- Heights in mm from the wheel's underside; its axis is a fixed pin.
- Purpose: takes drive from a small pinion low in a servo's gear stack and passes it to another pinion higher on the same axis.
- Driver: 11 teeth, module 0.3, 20 degrees, shift +0.4, axis 9 away, teeth from -0.6 to 1.9. Ratio 49:11.
- A fixed turret, 6.4 diameter, stands on the axis up to 4.4.
- Upper pinion: 9 teeth, module 0.4, shift +0.45, turned down to 4.20 at its lower end, which lies at 4.5. The wheel has to grip it there.
- Other gears: one ends at -0.6, one starts at 6.5. Between 2.0 and 6.5 a pinion of 3.2 radius turns 9 away.
- Load: 0.14 N m at stall; 944 rpm unloaded. Greased.
- Needed: 100,000 a year.

The teeth have to be low and the grip high, with a turret in between, so the wheel becomes an upturned cup. Its 7.2 mm bore clears the turret by 0.4 mm all round. The outside is 9.4 mm, which leaves a 1.1 mm wall and clears the neighbouring pinion by 1.1 mm.

The 49 teeth, shifted by -0.4, are 1.3 mm wide and carry 0.14 / 0.00735 = 19 N at stall. On so small a driver that is still a high flank pressure, so I use tempered 42CrMo4. It can be cut in its final state and doesn't warp afterwards, which suits a thin cup.

The web is 1.3 mm thick and ends at 5.8, leaving 0.7 mm under the gear above. A broached hole matches the upper pinion's teeth. Its round lands, 4.18 mm across, centre the wheel with a light press, and the tooth flanks carry the torque.

CAD program (FreeCAD, mm):

```python
"""Second wheel."""

import math
import FreeCAD as App
import Part
from FreeCAD import Vector


class Gear:
    def __init__(self, module, teeth, shift, backlash):
        self.module, self.teeth, self.shift, self.backlash = module, teeth, shift, backlash


PRESSURE_ANGLE = 20


def mesh(module, pinion, wheel, shift, backlash):
    """A pinion and its wheel. Their shifts cancel, so the centre distance is the standard one."""
    return Gear(module, pinion, shift, 0), Gear(module, wheel, -shift, backlash)


_, SECOND_WHEEL = mesh(0.3, 11, 49, 0.4, 0.05)
SECOND_PINION, _ = mesh(0.4, 9, 36, 0.45, 0.06)
LOW_GAP, GAP = 0.6, 0.7  # between gears that overlap in plan; 0.3 or more is left when they float toward each other
FIRST_Z, FIRST_FACE, SECOND_FACE, OUTPUT_FACE = 26.6, 1.2, 1.3, 3.8
SECOND_Z = FIRST_Z + FIRST_FACE + LOW_GAP
THIRD_Z = SECOND_Z + SECOND_FACE + GAP
THIRD_WHEEL_Z = THIRD_Z + OUTPUT_FACE + GAP
CUP_D, CUP_BORE, CUP_WEB = 9.4, 7.2, 1.3  # the second wheel is cupped over the turret
SECOND_PINION_Z = THIRD_WHEEL_Z - GAP - CUP_WEB
CUP_DEPTH = SECOND_PINION_Z - SECOND_Z
EDGE = 0.1
LEAD_IN = 0.3


class Pinion:
    def __init__(self, gear, stub_d, hole_d):
        self.gear, self.stub_d, self.hole_d = gear, stub_d, hole_d


SECOND = Pinion(SECOND_PINION, 4.2, 3.5)
STUB_PRESS, FLANK_PRESS = 0.02, 0.01  # light, as the pinion's thin bore closes under the stub; its teeth carry the torque


def polar(radius, angle):
    return Vector(radius * math.cos(angle), radius * math.sin(angle), 0)


def tip_d(gear):
    return gear.module * (gear.teeth + 2 + 2 * gear.shift)


def half_tooth(gear, radius):
    """Half the angle that a tooth takes at this radius."""
    pressure, pitch_r = math.radians(PRESSURE_ANGLE), gear.module * gear.teeth / 2
    there = math.acos(min(1, pitch_r * math.cos(pressure) / radius))
    thickness = gear.module * (math.pi / 2 + 2 * gear.shift * math.tan(pressure)) - gear.backlash
    return thickness / (2 * pitch_r) + math.tan(pressure) - pressure - math.tan(there) + there


def tooth_gaps(gear, face):
    """All gaps of a gear, with involute flanks and round roots. A tooth stands on +x."""
    tip = tip_d(gear) / 2
    root = tip - 2.25 * gear.module
    start = max(root + 0.35 * gear.module, gear.module * gear.teeth / 2 * math.cos(math.radians(PRESSURE_ANGLE)))
    flank = [polar(r, math.pi / gear.teeth - half_tooth(gear, r)) for r in (start, (2 * start + tip) / 3, tip + 0.02)]
    other = [Vector(p.x, -p.y, 0) for p in flank]
    edges = [
        Part.Arc(*flank).toShape(),
        Part.Arc(flank[0], Vector(root, 0, 0), other[0]).toShape(),
        Part.Arc(*other).toShape(),
    ]
    edges += Part.makePolygon([other[-1], Vector(tip + gear.module, 0, 0), flank[-1]]).Edges
    gap = Part.Face(Part.Wire(edges)).extrude(Vector(0, 0, face))
    return [gap.rotated(Vector(), Vector(0, 0, 1), (2 * k + 1) * 180 / gear.teeth) for k in range(gear.teeth)]


def stub_outline(pinion):
    """Corners of the broached hole that grips a pinion's stub teeth."""
    inner, outer = pinion.hole_d / 2 - 0.02, (pinion.stub_d - STUB_PRESS) / 2
    side = [(r, half_tooth(pinion.gear, r) - FLANK_PRESS / 2 / r) for r in (inner, (inner + outer) / 2, outer)]
    tooth = [(r, -a) for r, a in side] + [(outer, 0)] + side[::-1]
    return [polar(r, a + 2 * math.pi * k / pinion.gear.teeth) for k in range(pinion.gear.teeth) for r, a in tooth]


def stub_hole(pinion):
    """That hole as a face; its round lands centre the wheel on the stub's turned tips."""
    corners = stub_outline(pinion)
    edges = []
    for k in range(0, len(corners), 7):
        tooth = (corners + corners)[k:k + 8]
        edges += Part.makePolygon(tooth[:3]).Edges
        edges.append(Part.Arc(*tooth[2:5]).toShape())
        edges += Part.makePolygon(tooth[4:]).Edges
    return Part.Face(Part.Wire(edges))


def turned(profile):
    """A solid of revolution from (diameter, z) corners."""
    points = [Vector(d / 2, 0, z) for d, z in profile]
    return Part.Face(Part.makePolygon(points + points[:1])).revolve(Vector(), Vector(0, 0, 1), 360)


def rim(d, z0, z1, edge=EDGE):
    """A diameter with both edges broken, as corners of a profile."""
    return [(d - 2 * edge, z0), (d, z0 + edge), (d, z1 - edge), (d - 2 * edge, z1)]


def gear_piece(gear, profile, bore, face, grips):
    """A turned blank with its teeth from z = 0 to face; grips is the pinion that is pressed into its bore."""
    top = max(z for _, z in profile)
    blank = turned([(0, profile[0][1]), *profile, (0, profile[-1][1])])
    # the blank's seam goes in a tooth gap, so that no tooth tip is split
    blank = blank.rotated(Vector(), Vector(0, 0, 1), 180 / gear.teeth)
    piece = blank.cut(tooth_gaps(gear, face))
    piece = piece.cut(Part.makeCylinder(bore / 2, top))
    return piece.cut(stub_hole(grips).extrude(Vector(0, 0, top)))


top = CUP_DEPTH + CUP_WEB
hollow = [(CUP_BORE, CUP_DEPTH), (CUP_BORE, LEAD_IN), (CUP_BORE + 2 * LEAD_IN, 0)]
cup = [(CUP_D, SECOND_FACE), (CUP_D, top - LEAD_IN), (CUP_D - 2 * LEAD_IN, top)]

result = gear_piece(SECOND_WHEEL, hollow + rim(tip_d(SECOND_WHEEL), 0, SECOND_FACE) + cup, SECOND.hole_d, SECOND_FACE, SECOND)
Part.show(result)
```
